This is the moving rod of an electric linear actuator. It slides out through a seal and joins the drive nut, inside, to the end fitting that carries the front eye.

- Datum: the nut's front shoulder. The end fitting's shoulder is at 337.5 mm.
- Nut: plastic, with an M18 x 1 spigot 20 mm long; its first 2 mm are an undercut of 16.6 mm. The joint must never unscrew.
- End fitting: 20 mm head and an M18 x 1 spigot 12 mm long, its first 2 mm undercut.
- Inside, a fixed 16.6 mm disc on the screw's tip passes along the bore, entering through the nut end's thread.
- Guide bush: 20.15 mm bore. Seal: O-ring 19.5 x 2.5, pushed over the front end at assembly.
- Load: 1,000 N push and pull, 5,000 N briefly.
- The outside meets sweat, dust and cleaning spray.
- Yearly need: 20,000.

The outside is seal face, bearing face and rust risk at once, so I take bright stainless 304 tube, 20 mm with a 1.5 mm wall.

- **Bore.** At 17 mm it is the tapping size for M18 x 1, and it clears the 16.6 mm disc. Both ends are tapped 22 mm deep, 2 mm beyond the longer spigot.
- **Nut joint.** Once screwed on, the rod's rear end is rolled into the nut's undercut over 2 mm, so it can't unscrew.
- **Seal lead-in.** The front end tapers to 19 mm over 2 mm, so the O-ring rides up without being cut.
- **Strength.** Beside the threads 60 mm² is left: 5,000 / 60 = 84 MPa in pull. In push the fitting's head bears on the tapered tip, 18 to 19 mm across, 29 mm²: 172 MPa. That is close to the yield of soft 304, about 205 MPa, and is the price of the taper.

The part in CadQuery (millimetres):

```python
"""Rod. Screwed on the nut, its rear end is rolled into the nut's undercut, so that it can't unscrew."""

import cadquery as cq

OVERRUN = 3
BLOCK_END_X = 155.5
NUT_X = BLOCK_END_X + OVERRUN
NUT_BODY = 14
ROD_D, ROD_BORE, ROD_THREAD, ROD_THREAD_L, ROD_X, ROD_END_X = 20, 17, 18, 22, NUT_X + NUT_BODY, 510  # M18 x 1
ROD_TIP_D = 19
ROD_LEAD = 2
UNDERCUT_D = 16.6
UNDERCUT_L = 2

length = ROD_END_X - ROD_X
neck, wall = UNDERCUT_D / 2, (ROD_D - ROD_THREAD) / 2

# (radius, place along the axis): up the outside, then back down the bore
profile = [
    (neck, 0),
    (neck + wall, 0),
    (neck + wall, 0.8),
    (ROD_D / 2, UNDERCUT_L),
    # The front end tapers, to lead the seal on.
    (ROD_D / 2, length - ROD_LEAD),
    (ROD_TIP_D / 2, length),
    (ROD_THREAD / 2, length),
    (ROD_THREAD / 2, length - ROD_THREAD_L),
    (ROD_BORE / 2, length - ROD_THREAD_L),
    (ROD_BORE / 2, ROD_THREAD_L),
    (ROD_THREAD / 2, ROD_THREAD_L),
    (ROD_THREAD / 2, UNDERCUT_L),
    (neck, 0.8),
]

result = cq.Workplane("XZ").polyline(profile).close().revolve(360, (0, 0, 0), (0, 1, 0))
```
